This is the frame of a positioning table: a carriage slides on two rails with a ball screw between them. x runs from one end, y from the centreline, z from the underside.

- Rails: 9 mm wide, 460 long, at y ±28.5, undersides at z 16.25; 23 M3 screws each, 20 apart about x 236, reaching 5 mm down.
- End blocks, 481 apart: M4 screws at (y ±42.8, z 32.3) and (±35, 6.5), reaching 8 mm in; a 4 mm dowel at (-40, 13).
- Carriage: nut boss within y ±18.5, down to z 5.5; feet, guide blocks and screw heads to y ±39, z 18.25 to 33; neck to y ±36 above them; wings over everything from z 38.
- A key must reach carriage screws at y ±36, 16 apart, from above.
- Toe clamps: 3 mm tongues at z 6.5.
- Sensor brackets: M3 square nuts, anywhere along either side.
- Load: 1,202 N down, 686 N along.
- Mass: 2 kg at most.
- 500 a year.

Everything but the holes and notches runs the full length, so this is an extrusion in 6063-T6, clear anodised. Steel would break the mass limit. The underside, rail seats and ends are then milled, because the die alone will not hold the rails true.

Each rail seat is 10 mm wide and sunk 1 mm, which leaves an inner shoulder to push the 9 mm rail against. The floor is 4.5 mm thick, 1 mm below the nut boss. The walls rise to z 37, 1 mm under the wings, and a lip at y 36.7 closes in over the carriage's feet. Four 6 mm notches in the lips let the key past. The wall thickens by 0.5 mm round the upper end screws.

The clamp groove is 3.5 mm wide. The T-slot has a 3.5 mm mouth and a room 6.4 mm high, so a square nut goes in edgewise, rolls upright and cannot spin. Two shallow reliefs divide the underside into separate feet.

The model, in CadQuery:

```python
"""Base. Extruded channel that carries the rails; x = 0 at its idle end."""

import math

import cadquery as cq

LENGTH = 516
WIDTH = 95
HEIGHT = 47.5  # to the payload face
MID_STROKE = LENGTH - 263
HALF = WIDTH / 2
PITCH = {3: 0.5, 4: 0.7}
RUN_OUT = 3  # pitches of tap drill beyond a blind thread
DOWEL_D, DOWEL_L = 4, 12  # ISO 2338 m6
DOWEL_SEAT = DOWEL_D - 0.02  # pressed into the base
DOWEL_DEPTH = DOWEL_L / 2 + 0.5
RAIL_SPAN = 57
RAIL_DROP = 28  # payload face to rail centre
RAIL_W = 9
RAIL_H = 6.5
RAIL_PITCH, RAIL_HOLES = 20, 23
RAIL_Z = HEIGHT - RAIL_DROP - RAIL_H / 2
RAIL_THREAD = 6.5
BLOCK_PITCH_X = 16
BLOCK_PITCH_Y = 15
IDLE_T, DRIVE_T = 17, 18  # end blocks
BASE_L = LENGTH - IDLE_T - DRIVE_T
BASE_H = 37
BASE_EDGE = 0.8
DIE_R = 0.4  # least corner of an extrusion
LIP_Y, LIP_T = 36.7, 2
WALL_Y = 40
BOSS_Y, BOSS_Z = 39.5, 30.8  # the wall thickens round the upper end screws
LEDGE_Z = RAIL_Z + 1  # its inner strip is the rail's shoulder
CHANNEL_Y, FLOOR_T, CHANNEL_R = 21, 4.5, 2
SEAT_W = 10
RELIEF_Y, RELIEF_DEPTH = (20.5, 32), 0.6
SLOT_W = 3.5
CLAMP_SLOT_Z, CLAMP_SLOT_DEPTH = 6.5, 4  # for toe clamps
T_SLOT_Z = 23.7  # for sensor brackets
T_SLOT_LIP, T_SLOT_W, T_SLOT_DEPTH = 1.2, 6.4, 5.5  # a DIN 562 M3 square nut goes in edgewise anywhere along it, rolls upright and cannot spin
KEY_NOTCH_X, KEY_NOTCH_D = 260, 6  # lets a key down to the outer block screws
END_SCREWS = [(side * y, z) for y, z in ((42.8, 32.3), (35, 6.5)) for side in (-1, 1)]
END_THREAD = 10
END_DOWEL = (-40, 13)  # one at each end clocks its block


def four(size, centre=(0, 0)):
    """The corners of a rectangle."""
    return [(centre[0] + u * size[0] / 2, centre[1] + v * size[1] / 2) for u in (-1, 1) for v in (-1, 1)]


RAIL_YS = (-RAIL_SPAN / 2, RAIL_SPAN / 2)
RAIL_SCREWS = [(MID_STROKE + (k - (RAIL_HOLES - 1) / 2) * RAIL_PITCH, y) for y in RAIL_YS for k in range(RAIL_HOLES)]
SEAT_YS = [side * (RAIL_SPAN + SEAT_W - RAIL_W) / 2 for side in (-1, 1)]  # each rail lies against its inner shoulder
KEY_NOTCHES = four((BLOCK_PITCH_X, RAIL_SPAN + BLOCK_PITCH_Y), (KEY_NOTCH_X, 0))


def on_top(z):
    return cq.Workplane("XY", origin=(0, 0, z))


def on_end(x):
    return cq.Workplane("YZ", origin=(x, 0, 0))


def bore(face, points, d, depth, way=-1):
    """Cutters from a face, along its normal (way = 1) or against it (way = -1)."""
    return face.pushPoints(points).circle(d / 2).extrude(way * depth)


def tapped(body, face, points, d, depth, way=-1):
    """A blind thread and the tap drill beyond it."""
    body = body.cut(bore(face, points, d, depth, way))
    return body.cut(bore(face, points, d - PITCH[d], depth + RUN_OUT * PITCH[d], way))


def both_sides(half):
    """A symmetric outline from its right half: corners (y, z, radius), anticlockwise."""
    return half + [(-y, z, r) for y, z, r in reversed(half)]


def section(corners):
    """An outline across the table, with its corners rounded."""
    points = [corner[:2] for corner in corners]
    outline = cq.Sketch().polygon(points + points[:1])
    for radius in sorted({r for _, _, r in corners if r}):
        rounded = [(y, z) for y, z, r in corners if r == radius]
        outline = (
            outline.reset()
            .vertices()
            .filter(lambda v: any(math.dist(v.toTuple()[:2], p) < 1e-4 for p in rounded))
            .fillet(radius)
            .reset()
        )
    return outline


def base_outline():
    clamp_low, clamp_high = CLAMP_SLOT_Z - SLOT_W / 2, CLAMP_SLOT_Z + SLOT_W / 2
    mouth_low, mouth_high = T_SLOT_Z - SLOT_W / 2, T_SLOT_Z + SLOT_W / 2
    room_low, room_high = T_SLOT_Z - T_SLOT_W / 2, T_SLOT_Z + T_SLOT_W / 2
    clamp_y, lip_y, room_y = HALF - CLAMP_SLOT_DEPTH, HALF - T_SLOT_LIP, HALF - T_SLOT_DEPTH
    return both_sides([
        (RELIEF_Y[0], 0, 0), (RELIEF_Y[0] + RELIEF_DEPTH, RELIEF_DEPTH, 0), (RELIEF_Y[1] - RELIEF_DEPTH, RELIEF_DEPTH, 0), (RELIEF_Y[1], 0, 0),
        (HALF, 0, DIE_R), (HALF, clamp_low, DIE_R), (clamp_y, clamp_low, DIE_R), (clamp_y, clamp_high, DIE_R), (HALF, clamp_high, DIE_R),
        (HALF, mouth_low, DIE_R), (lip_y, mouth_low, DIE_R), (lip_y, room_low, DIE_R), (room_y, room_low, DIE_R),
        (room_y, room_high, DIE_R), (lip_y, room_high, DIE_R), (lip_y, mouth_high, DIE_R), (HALF, mouth_high, DIE_R),
        (HALF, BASE_H, BASE_EDGE), (LIP_Y, BASE_H, DIE_R), (LIP_Y, BASE_H - LIP_T, DIE_R), (BOSS_Y, BASE_H - LIP_T, BASE_EDGE),
        (BOSS_Y, BOSS_Z + WALL_Y - BOSS_Y, DIE_R), (WALL_Y, BOSS_Z, DIE_R), (WALL_Y, LEDGE_Z, DIE_R), (CHANNEL_Y, LEDGE_Z, DIE_R), (CHANNEL_Y, FLOOR_T, CHANNEL_R),
    ])


base = cq.Workplane("YZ").placeSketch(section(base_outline())).extrude(BASE_L)
base = base.cut(
    on_top(RAIL_Z)
    .pushPoints([(BASE_L / 2, y) for y in SEAT_YS])
    .box(BASE_L, SEAT_W, LEDGE_Z - RAIL_Z, centered=(True, True, False))
)
base = tapped(base, on_top(RAIL_Z), [(x - IDLE_T, y) for x, y in RAIL_SCREWS], 3, RAIL_THREAD)
base = base.cut(bore(on_top(BASE_H), [(x - IDLE_T, y) for x, y in KEY_NOTCHES], KEY_NOTCH_D, LIP_T + BASE_EDGE))
for x, way in ((0, 1), (BASE_L, -1)):
    base = tapped(base, on_end(x), END_SCREWS, 4, END_THREAD, way)
    base = base.cut(bore(on_end(x), [END_DOWEL], DOWEL_SEAT, DOWEL_DEPTH, way))

result = base
```
